The belts and pulleys on top of a drill press run in a shallow tray. The lid closes it and is opened at every speed change.

Datum: the middle of the seam between tray and lid; x runs backwards, heights go up.
- Tray rim: 628 x 204 mm with 45 mm corners and a 7 mm lip outward.
- Spindle pulley at x = -206: 84.5 mm radius up to 17 mm height, 75 up to 35, 65 up to 53. Its nut and sleeve (26 mm radius) reach 67 mm, and the 20 mm spindle end reaches 77 mm.
- Motor pulley near x = 223: 50 mm radius at the seam; its bolt reaches 65 mm.
- Two hinges on the far wall at x = ±190, each with two 4 mm rivets 26 mm apart, 18 mm up.
- Near wall: a 6 mm shoulder screw at x = -6, 19 mm up; a safety switch's tongue on two M3 screws at x = 101 and 113, 11 mm up.
- No gaps for fingers. 1,500 a year.

Only the spindle's end needs 77 mm of height; everything else stays within 67. So the walls rise 69 mm, and a raised panel adds 13 mm over the middle. That leaves 4 mm above the spindle, and the step also stiffens the large flat top.

The lid is drawn in one piece from 1 mm DC01 sheet. Compared with a folded box, this gives closed, rounded corners with no welding. Drawing asks for sloping walls and generous radii: the walls lean in by 3 degrees, the corners in plan are 45 mm and the top edge 7 mm. A 7 mm lip runs right round and lies on the tray's.

Holes are pierced after drawing, because they would stretch out of place before it: four of 4 mm for the hinges, two of 3.4 mm for the tongue, and one of 8 mm that gives the shoulder screw 1 mm of play all round.

CAD program (FreeCAD, mm):

```python
"""Lid."""

import FreeCAD as App
import Part
from FreeCAD import Vector
from math import cos, radians, sin, tan

COVER_L = 628
COVER_W = 204
COVER_R = 45
COVER_T = 1
COVER_DRAFT = 3
LIP = 7
LID_H = 69
CROWN_IN = 31
CROWN_H = 13
HINGES = (-190, 190)
RIVET_X = 13
RIVET_Z = 18
LATCH, TONGUE_SCREWS, TONGUE_Z = (-6, 19), (101, 113), 11


def drafted(length, width, z, height, draft, corner):
    """A block on the rectangle at z that narrows by draft as it rises."""
    top_corner = corner - height * tan(radians(draft))
    x, y = length / 2 - corner, width / 2 - corner
    top = z + height

    along = Part.makePolygon([
        Vector(-x - corner, -y, z),
        Vector(x + corner, -y, z),
        Vector(x + top_corner, -y, top),
        Vector(-x - top_corner, -y, top),
        Vector(-x - corner, -y, z),
    ])
    across = Part.makePolygon([
        Vector(-x, -y - corner, z),
        Vector(-x, y + corner, z),
        Vector(-x, y + top_corner, top),
        Vector(-x, -y - top_corner, top),
        Vector(-x, -y - corner, z),
    ])
    block = Part.Face(along).extrude(Vector(0, 2 * y, 0))
    parts = [Part.Face(across).extrude(Vector(2 * x, 0, 0))]

    for cx, cy, turn in ((x, y, 0), (-x, y, 90), (-x, -y, 180), (x, -y, 270)):
        cone = Part.makeCone(corner, top_corner, height, Vector(0, 0, 0), Vector(0, 0, 1), 90)
        cone.Placement = App.Placement(Vector(cx, cy, z), App.Rotation(Vector(0, 0, 1), turn))
        parts.append(cone)
    return block.multiFuse(parts).removeSplitter()


def flat(form, level):
    """The level-th horizontal face of the form, counted from below."""
    flats = [face for face in form.Faces if face.BoundBox.ZLength < 0.001]
    return sorted(flats, key=lambda face: face.CenterOfMass.z)[level]


def fillet_top(form, radius):
    """Fillet the rim of the form's highest flat."""
    return form.makeFillet(radius, flat(form, -1).Edges)


def fillet_root(form, level, radius):
    """Fillet the foot of what stands on the level-th flat of the form."""
    inner = min(flat(form, level).Wires, key=lambda wire: wire.Length)
    return form.makeFillet(radius, inner.Edges)


def pan_form(depth, inset, crown):
    """All that lies under one skin of a drawn pan: its outside, or with an inset of one thickness its inside."""
    foot = COVER_T - inset
    form = drafted(COVER_L - 2 * inset, COVER_W - 2 * inset, 0, depth - inset, COVER_DRAFT, COVER_R - inset)
    form = fillet_top(form, 7 - inset)

    step = CROWN_IN + inset * tan(radians(27.5))
    form = form.fuse(
        drafted(COVER_L - 2 * step, COVER_W - 2 * step, depth - inset, crown, 35, 30 + CROWN_IN - step)
    )
    form = fillet_top(form, 6 - inset)
    form = fillet_root(form, -2, 4 + inset)

    length, width = COVER_L + 240, COVER_W + 240
    slab = Part.makeBox(length, width, 20, Vector(-length / 2, -width / 2, foot - 20))
    return fillet_root(form.fuse(slab), 1, 4 + inset)


def pan(depth, crown):
    length, width = COVER_L + 2 * LIP, COVER_W + 2 * LIP
    outline = Part.makeBox(length, width, 100, Vector(-length / 2, -width / 2, 0))
    uprights = [edge for edge in outline.Edges if edge.BoundBox.ZLength > 1]
    outline = outline.makeFillet(COVER_R + LIP, uprights)
    return pan_form(depth, 0, crown).cut(pan_form(depth, COVER_T, crown)).common(outline)


def wall(x, z, side):
    """A place on the cover's near (-1) or far (1) wall, facing out."""
    lean = radians(COVER_DRAFT)
    origin = Vector(x, side * (COVER_W / 2 - z * tan(lean)), z)
    normal = Vector(0, side * cos(lean), sin(lean))
    return origin, normal


def rivets(z):
    return [wall(x + dx, z, 1) for x in HINGES for dx in (-RIVET_X, RIVET_X)]


LID_HOLES = [*[(at, 4) for at in rivets(RIVET_Z)], (wall(*LATCH, -1), 8), *[(wall(x, TONGUE_Z, -1), 3.4) for x in TONGUE_SCREWS]]

lid = pan(LID_H, CROWN_H)
for (origin, normal), d in LID_HOLES:
    lid = lid.cut(Part.makeCylinder(d / 2, 6, origin - normal * 3, normal))

result = lid
Part.show(result)
```
